A battery cover on a bait boat must keep out rain and spray. Please design the gasket between its foot and the deck's flat sill. When the cover is latched, the gap is 2.6 mm, and it may vary by a few tenths.

The foot's outer edge follows these corners (x, y in mm from the boat's centre): (83,-50), (125,-66), (152,-72), (173.5,-73.4), (161.6,58.1), (154,59), (113,66), (80,74). The foot is about 2.2 mm wide; only along the outboard side, from the fourth corner to the fifth, it is a rib 1.6 mm wide that stands 0.5 mm inside that line. The sill reaches 0.4 mm outside that line. There, on all sides but the outboard one, a wall rises from it with a 1.2 mm radius at its foot. Inside the line stands a raised rim, 68.4 x 88.4 mm with rounded corners, centred on (124, 0).

The cover is latched by one finger, so the gasket may push back with 30 N at most. It is opened at every battery change. The opposite side of the boat is a mirror image. We need 6,000 a year, two per boat.

A gap that varies by tenths and a limit of 30 N call for something thick and very soft: closed-cell foam, which also takes up no water.

At 4 mm thick it is squeezed by 1.4 mm, or 35%. A few tenths either way still leave it well squeezed. The foot's line is about 433 mm long, 132 mm of it along the narrower rib, so it presses on 301 x 2.2 + 132 x 1.6 = 870 mm². Soft foam at about 0.02 N/mm² then pushes back with some 17 N.

The band is 4.5 mm wide, from 0.1 mm outside the foot's edge to 4.4 mm inside it. The whole foot lands on foam. Its inner edge still clears the raised rim. Along the walls its outer 0.9 mm rides up the radius, by 0.4 mm at most, and foam this soft gives way to that.

It is a flat ring with a plain rectangular section, die-cut from sheet in one piece. Turned over, the same piece fits the mirrored side. It is glued to the sill, so that it stays there when the cover comes off. The glue goes on at assembly: a sheet with adhesive on one face would have it on top on one side of the boat.

The model, in CadQuery:

```python
"""Cover gasket. Soft closed-cell foam, which pushes back on its cover with about 17 N"""

import cadquery as cq

COVER = [(83, -50), (125, -66), (152, -72), (183.5, -74), (171.5, 57), (154, 59), (113, 66), (80, 74)]
SILL_IN = 10
GASKET_IN = (-0.1, 4.4)
GASKET_THICK = 4


def inset(outline, by):
    """An anticlockwise outline with each side moved inward."""
    moved = []
    for a, b, c in zip([outline[-1], *outline], outline, [*outline[1:], outline[0]]):
        u, v = ((cq.Vector(q) - cq.Vector(p)).normalized() for p, q in ((a, b), (b, c)))
        corner = cq.Vector(b) + cq.Vector(-u.y - v.y, u.x + v.x) * (by / (1 + u.dot(v)))
        moved.append((corner.x, corner.y))
    return moved


def toward(a, b, by):
    """The point so far from a on the way to b."""
    at = cq.Vector(a) + (cq.Vector(b) - cq.Vector(a)).normalized() * by
    return (at.x, at.y)


SILL = [*COVER[:3], *[toward(COVER[outer], COVER[inner], SILL_IN) for outer, inner in ((3, 2), (4, 5))], *COVER[5:]]

gasket = (
    cq.Workplane("XY")
    .polyline(inset(SILL, GASKET_IN[0])).close()
    .polyline(inset(SILL, GASKET_IN[1])).close()
    .extrude(GASKET_THICK)
)

result = gasket
```
